Low in the nose of a mower sits a 15.5 kg battery, 332 mm wide, 196 long and 165 high, on a 3 mm pad and between four rubber buffers, two a side, 10 mm thick on M8 studs; its carrier must take 450 N in knocks, let rain out, and is needed 300 times a year. With heights from the ground and lengths ahead of a 25 mm square cross tube's front face, it hangs in front from a channel whose underside is at 189.5 mm, with 9 mm holes 100 mm either side of the middle and 229 ahead, and at the rear from three M6 threads on the cross tube, at the middle and 150 mm either side, seated at 268.5 mm and 12.5 behind that face. The cutting deck below rises to 142 mm, and the carrier may reach 185 mm to each side of the middle. A separate steel strap over the battery, screwed to the channel's top and to the middle one of the three threads, holds it down and keeps it from sliding lengthwise.

One piece of 2 mm S235 does the whole job, cut by laser and folded six times. The floor's underside is at 150 mm, 8 mm above the raised deck. The front wall ends in a lip under the channel. The rear wall climbs the cross tube's face and hooks over its top, so the rear's share of the weight rests on the tube and the three screws only hold it there.

Inside it is 352 mm wide: the battery's 332 mm and a 10 mm buffer on each side. Lengthwise there is 208 mm for 196. The side walls are 36 mm high, enough to carry the buffer studs in 9 mm holes. The four corners are welded, which ties the walls together, and two 8 mm holes drain the floor.

If the lip takes half of 450 N at 17 mm from the wall, and only 40 mm of width works at each bolt, it sees 72 MPa.

CAD program (CadQuery, mm):

```python
"""Battery tray. Bolted under the front channel and hooked over the cross tube; its four corners are welded.
x runs to the mower's left, y to its rear and z up from the ground; the cross tube's front face is at y = -190."""

import cadquery as cq

SIDES = (-1, 1)  # right, left
SHEET = 2  # this tray and the channel
BEND_R = 2  # inside
CLEAR = {3: 3.4, 4: 4.5, 5: 5.5, 6: 6.6, 8: 9, 10: 11, 12: 12.5}  # holes for screws
RIVET_NUT_HEAD = 1.5
RAIL = 50
RAIL_Z = 217
RAIL_LOW = RAIL_Z - RAIL / 2
RAIL_TOP = RAIL_Z + RAIL / 2
FRONT_Y = -436
CHANNEL_PLAY = 0.5  # lets it slide over the coated rails
CHANNEL_LOW = RAIL_LOW - CHANNEL_PLAY - SHEET
CHANNEL_BOLT_Y = -419
CROSS = 25
CROSS_Y = -177.5
BOX_X, BOX_Y, BOX_Z, BOX_SIDE = 178, (-402, CROSS_Y - CROSS / 2), 150, 186
BOX_BOLT_X, BOX_SCREW_XS = 100, (-150, 0, 150)
BOX_HOOK_Z = RAIL_TOP + CROSS + RIVET_NUT_HEAD
BUFFER_YS = (-378, -235)
BUFFER_Z = 168

under = CHANNEL_LOW - SHEET
seam = SHEET + 0.5
bend = BEND_R + SHEET  # outside radius
y0, y1 = BOX_Y
hook_y = CROSS_Y + CROSS / 2

# lip, front, floor, rear and hook
tray = (
    cq.Workplane("YZ")
    .moveTo(FRONT_Y + 4, under)
    .lineTo(y0 - BEND_R, under)
    .tangentArcPoint((BEND_R, -BEND_R))
    .lineTo(y0, BOX_Z + bend)
    .tangentArcPoint((bend, -bend))
    .lineTo(y1 - bend, BOX_Z)
    .tangentArcPoint((bend, bend))
    .lineTo(y1, BOX_HOOK_Z - BEND_R)
    .tangentArcPoint((BEND_R, BEND_R))
    .lineTo(hook_y, BOX_HOOK_Z)
    .lineTo(hook_y, BOX_HOOK_Z + SHEET)
    .lineTo(y1 + BEND_R, BOX_HOOK_Z + SHEET)
    .tangentArcPoint((-bend, -bend))
    .lineTo(y1 - SHEET, BOX_Z + bend)
    .tangentArcPoint((-BEND_R, -BEND_R))
    .lineTo(y0 + bend, BOX_Z + SHEET)
    .tangentArcPoint((-BEND_R, BEND_R))
    .lineTo(y0 + SHEET, under - BEND_R)
    .tangentArcPoint((-bend, bend))
    .lineTo(FRONT_Y + 4, under + SHEET)
    .close()
    .extrude(BOX_X, both=True)
)

# corner reliefs
tray = tray.cut(
    cq.Workplane("XY", origin=(0, 0, BOX_Z))
    .pushPoints([(s * (BOX_X - bend / 2), (y0 + y1) / 2) for s in SIDES])
    .rect(bend, y1 - y0)
    .extrude(bend)
)

# left side with its bend, widened above the reliefs
side = (
    cq.Workplane("XZ", origin=(0, y0 + bend, 0))
    .moveTo(BOX_X, BOX_SIDE)
    .lineTo(BOX_X, BOX_Z + bend)
    .tangentArcPoint((-bend, -bend))
    .lineTo(0, BOX_Z)
    .lineTo(0, BOX_Z + SHEET)
    .lineTo(BOX_X - bend, BOX_Z + SHEET)
    .tangentArcPoint((BEND_R, BEND_R))
    .lineTo(BOX_X - SHEET, BOX_SIDE)
    .close()
    .extrude(-(y1 - y0 - 2 * bend))
)
side = side.union(
    cq.Workplane("YZ", origin=(BOX_X - SHEET, 0, 0))
    .polyline([
        (y0 + 4, BOX_Z + 4),
        (y1 - 4, BOX_Z + 4),
        (y1 - seam, BOX_Z + 7),
        (y1 - seam, BOX_SIDE),
        (y0 + seam, BOX_SIDE),
        (y0 + seam, BOX_Z + 7),
    ])
    .close()
    .extrude(SHEET)
)
tray = tray.union(side).union(side.mirror("YZ"))


def drills(points, diameter):
    """Upright cutters for holes at (x, y) points."""
    return cq.Workplane("XY").pushPoints(points).circle(diameter / 2).extrude(BOX_HOOK_Z + 10)


tray = (
    tray.cut(drills([(s * BOX_BOLT_X, CHANNEL_BOLT_Y) for s in SIDES], CLEAR[8]))
    .cut(drills([(x, CROSS_Y) for x in BOX_SCREW_XS], CLEAR[6] + 0.4))
    .cut(drills([(s * (BOX_X - 14), y1 - 20) for s in SIDES], 8))
    .cut(
        cq.Workplane("YZ")
        .pushPoints([(y, BUFFER_Z) for y in BUFFER_YS])
        .circle(CLEAR[8] / 2)
        .extrude(BOX_X + 10, both=True)
    )
)

result = tray
```
